- The outer guide of a balancer rod, where it leaves the shell of a robot's spring balancer.
- Rod: 70 mm, hard chromed, sliding up to 180 mm at about 0.3 m/s in both directions, thousands of times a day.
- Datum: the shell's outer end face.
- Shell: an 85 mm bore through a wall 25 mm thick, whose inside is as cast. Outside, the face is milled 112 mm across. Inside, a spring seat leaves 100 mm clear.
- The rod's drag must not shift the part either way.
- Load: the weight of rod, piston and half the springs, about 60 kg.
- Thin grease, some dust.
- Needed: 600 a year.

Bronze against hard chrome runs on little grease, and the load is light: 590 N on 70 x 41 mm is 0.2 MPa. Wear, not strength, decides, so phosphor bronze turned from tube is the choice.

The bore is turned to 70.15 mm. The press fit in the shell closes it by about 0.05 mm, which leaves the rod about 0.10 mm of play, still enough for a greased bush of this size.

The body is 85.06 mm, a press fit in the shell's bore. I don't trust the press fit alone against drag that changes direction all day. A flange 97 mm across and 8 mm thick lies against the inside of the wall and stops the ring when the rod moves out. It fits inside the spring seat with 1.5 mm to spare. For the other direction the body stands 8 mm out of the shell, with a groove for an 85 mm circlip that bears on the milled face.

The circlip has only 0.15 mm to spare in its groove, and a wall that is cast on one side can be half a millimetre too thick; the clip then won't go in. So I ask the shell's designer to have each shell's outer face milled, before the ring is pressed in, to 24.9 to 25.0 mm from the inside of the wall, gauged at the highest spot where the flange will lie, since a cast face isn't flat to a tenth. The groove begins 25 mm from the flange to suit. Should the press fit ever slip, the ring can move 0.15 to 0.25 mm before the clip holds it.

The groove leaves 5.7 mm of bronze over the rod.

CAD program (CadQuery, mm):

```python
"""Guide ring. z runs outward along the rod; the shell's outer end face lies at z = 240."""

import cadquery as cq

LEAD_IN = 0.8  # chamfer of bores, spigots and shaft ends
TIGHT = 0.03

SHELL_FLOOR = 215
SHELL_NOSE = 240  # milled on each shell to 24.9 to 25.0 from the inside of its wall, so that the circlip goes in
ROD_D = 70
RING_D = 85
RING_GROOVE = (RING_D - 3.5, SHELL_NOSE, 3.15)  # DIN 471: diameter, from, width

flange = (
    cq.Workplane("XY", origin=(0, 0, SHELL_FLOOR - 8))
    .circle((RING_D + 12) / 2)
    .extrude(8)
    .edges("%CIRCLE")
    .chamfer(LEAD_IN)
)
spigot = (
    cq.Workplane("XY", origin=(0, 0, SHELL_FLOOR - 8))
    .circle((RING_D + 2 * TIGHT) / 2)
    .extrude(SHELL_NOSE + 8 - (SHELL_FLOOR - 8))
    .faces(">Z")
    .edges()
    .chamfer(LEAD_IN)
)
piece = (
    flange.union(spigot)
    .faces(">Z")
    .workplane(origin=(0, 0, SHELL_NOSE + 8))
    .hole(ROD_D + 0.15)
    .edges(cq.selectors.RadiusNthSelector(0))
    .chamfer(LEAD_IN)
)

depth = 3
d, start, width = RING_GROOVE
groove = (
    cq.Workplane("XY", origin=(0, 0, start))
    .circle(d / 2 + depth)
    .circle(d / 2)
    .extrude(width)
)

result = piece.cut(groove)
```
